A pool robot's fine filter is a pleated felt behind a thin fabric, both lying in a plastic frame, and this part keeps them in while the owner rinses the filter. Taking the middle of the frame's front face as datum, the recess is 220 mm wide and 100 high, the fabric (219 x 99 mm) lies 6.5 mm deep, and each short side has two slots right through its wall, 11 mm long, 25 mm above and below the middle, whose front edges are 2.9 mm deep. In use the water enters from the front and presses the felt away from this part; it should cover little of the fabric, come out again when the felt is worn, and be made 50,000 times a year.

The stream holds the felt in place, so this part only works in the owner's hands and can be a light frame that snaps in without screws.

Its section is an L. The front flange is 2 mm thick and stiffens the long sides; a skirt, 1.9 mm thick, runs back from it to the fabric and keeps it down round its edge. The window stays open over 210 x 90 mm. Outside, the frame leaves 0.3 mm a side in the recess.

Four barbs, 10 mm long, stand 0.9 mm proud and so catch 0.6 mm behind the slots' edges, with 0.1 mm of play in depth. Sloped backs let them ride in, and a blunt tip, pushed through the slots from outside, frees them again. ABS is springy enough for that small bend. The mould parts at the barbs' catching faces, so it needs no slides.

CAD program (FreeCAD, mm):

```python
"""Filter retainer. z points up and y into the recess; the middle of the frame's front face lies at (0, 0, 110)."""

import math
import FreeCAD as App
import Part
from FreeCAD import Vector

DRAFT = 0.7
FILTER_W = 224
FILTER_Z = (58, 162)
FILTER_R = 4
FILTER_Y = 0
FILTER_BACK = 22
FILTER_BARBS = (85, 135)
PLEAT_DEPTH = 15
SCRIM = (219, 99, 0.5)


def tan(degrees):
    return math.tan(math.radians(degrees))


def outline(y, grow, r):
    """The filter's front view as a wire at y, grown outward all round, with corners of radius r."""
    x1 = FILTER_W / 2 + grow
    x0 = -x1
    z0, z1 = FILTER_Z[0] - grow, FILTER_Z[1] + grow
    m = r * (1 - math.sqrt(0.5))

    def line(a, b):
        return Part.LineSegment(Vector(a[0], y, a[1]), Vector(b[0], y, b[1])).toShape()

    def arc(a, b, c):
        return Part.Arc(Vector(a[0], y, a[1]), Vector(b[0], y, b[1]), Vector(c[0], y, c[1])).toShape()

    return Part.Wire([
        line((x0 + r, z0), (x1 - r, z0)),
        arc((x1 - r, z0), (x1 - m, z0 + m), (x1, z0 + r)),
        line((x1, z0 + r), (x1, z1 - r)),
        arc((x1, z1 - r), (x1 - m, z1 - m), (x1 - r, z1)),
        line((x1 - r, z1), (x0 + r, z1)),
        arc((x0 + r, z1), (x0 + m, z1 - m), (x0, z1 - r)),
        line((x0, z1 - r), (x0, z0 + r)),
        arc((x0, z0 + r), (x0 + m, z0 + m), (x0 + r, z0)),
    ])


def lengthwise(y0, y1, grow=0, draft=0):
    """The filter's front view, drawn along y from y0 to y1; it narrows on the way by the draft."""
    r = max(FILTER_R + grow, 0.3)
    start = outline(y0, grow, r)
    if not draft:
        return Part.Face(start).extrude(Vector(0, y1 - y0, 0))
    inset = abs(y1 - y0) * tan(draft)
    return Part.makeLoft([start, outline(y1, grow - inset, r - inset)], True, True)


def both_sides(shape):
    return [shape, shape.mirror(Vector(0, 0, 0), Vector(1, 0, 0))]


SCRIM_Y = FILTER_BACK - PLEAT_DEPTH

side, catch, back = FILTER_W / 2 - 2.3, FILTER_Y + 3, SCRIM_Y - SCRIM[2]

front_half, back_half = [lengthwise(catch, y, -2.3, DRAFT) for y in (FILTER_Y + 0.5, back)]
retainer = front_half.fuse(back_half).removeSplitter()
retainer = retainer.cut(lengthwise(back, FILTER_Y + 2.5, -4.2, DRAFT))
retainer = retainer.cut(lengthwise(FILTER_Y, back, -7))

barbs = []
for z in FILTER_BARBS:
    profile = Part.makePolygon([
        Vector(side - 1, catch, z - 5),
        Vector(side + 0.9, catch, z - 5),
        Vector(side + 0.9, catch + 0.6, z - 5),
        Vector(side - 1, catch + 3.4, z - 5),
        Vector(side - 1, catch, z - 5),
    ])
    barbs += both_sides(Part.Face(profile).extrude(Vector(0, 0, 10)))

result = retainer.multiFuse(barbs).removeSplitter()
Part.show(result)
```
